This is the deck section over the control end of a 5 t transfer cart, 100 a year, and it must lift off level by hoist for service. Take the middle of the cart's end edge as datum. The deck is 1,500 mm wide with R60 outer corners, and the next section begins 722 mm in. M10 threads in the frame wait at 43 and 690 mm in, each at the centre and 712 to either side, and one more on the centre line at 360. Two frame beams run lengthwise under it, 440 to 640 mm off centre. Load bearers, 100 mm wide, put up to 22 kN on each beam crossing; between supports, 307 mm apart, a person may step with 1 kN. A 3 mm rubber sheet is glued on top.

Since the bearers stand over the beams, the plate mostly passes load straight down: 22 kN on 200 x 100 mm is 1.1 MPa. Between supports, 1 kN at the middle of a 307 span bends a strip of equal width with 77 N m, about 15 MPa in 10 mm of S235.

It is laser-cut to 1,500 x 718, which leaves a 4 mm gap at the seam. The seven screw holes are countersunk to 22.4, so the M10 heads lie flush and the rubber sheet can be glued flat round them.

The plate weighs about 84 kg, too much to lift by hand. Two M12 threads for lifting eyes lie 359 in and 400 to each side, evenly about its centre of gravity, so it hangs level. They are tapped right through the 10 mm and carry 0.4 kN each.

The part in CadQuery (millimetres):

```python
"""Near plate. The origin is the middle of the whole deck, at the plate's underside; the middle of the cart's end edge lies at y = -1250."""

import cadquery as cq

WIDTH = 1500
LENGTH = 2500
CORNER_R = 60
DECK_T = 10
SEAM_GAP = 4
SEAM_X, SEAM_Y = 50, -530  # the long seam, between the two sections beyond this one, and the cross seam, at this plate's inner edge
DECK_SCREW_X, DECK_SCREW_Y, SUNK_HEAD = 712, 1207, 22.4  # ISO 10642 M10
NEAR_SCREW_YS = (-DECK_SCREW_Y, SEAM_Y - 30)
SEAM_SCREW_XS = (SEAM_X - 50, SEAM_X + 50)
TAB_Y = -890
NEAR_SCREWS = [(s * DECK_SCREW_X, y) for s in (-1, 1) for y in NEAR_SCREW_YS] + [(SEAM_SCREW_XS[0], y) for y in (*NEAR_SCREW_YS, TAB_Y)]
NEAR_SPAN = (-WIDTH / 2, WIDTH / 2, -LENGTH / 2, SEAM_Y - SEAM_GAP / 2)
NEAR_EYES = [(s * 400, sum(NEAR_SPAN[2:]) / 2) for s in (-1, 1)]  # M12 for lifting eyes, evenly about the plate's centre of gravity
CLEAR = {3: 3.4, 4: 4.5, 5: 5.5, 6: 6.6, 8: 9, 10: 11, 12: 13.5, 16: 17.5}

x0, x1, y0, y1 = NEAR_SPAN

plate = (
    cq.Workplane("XY", origin=(x0, y0, 0))
    .box(x1 - x0, y1 - y0, DECK_T, centered=False)
    .edges("|Z and <Y")
    .fillet(CORNER_R)
    .faces(">Z")
    .workplane(origin=(0, 0, DECK_T))
    .pushPoints(NEAR_SCREWS)
    .cskHole(CLEAR[10], SUNK_HEAD, 90)
    .pushPoints(NEAR_EYES)
    .hole(12)  # M12
)

result = plate
```
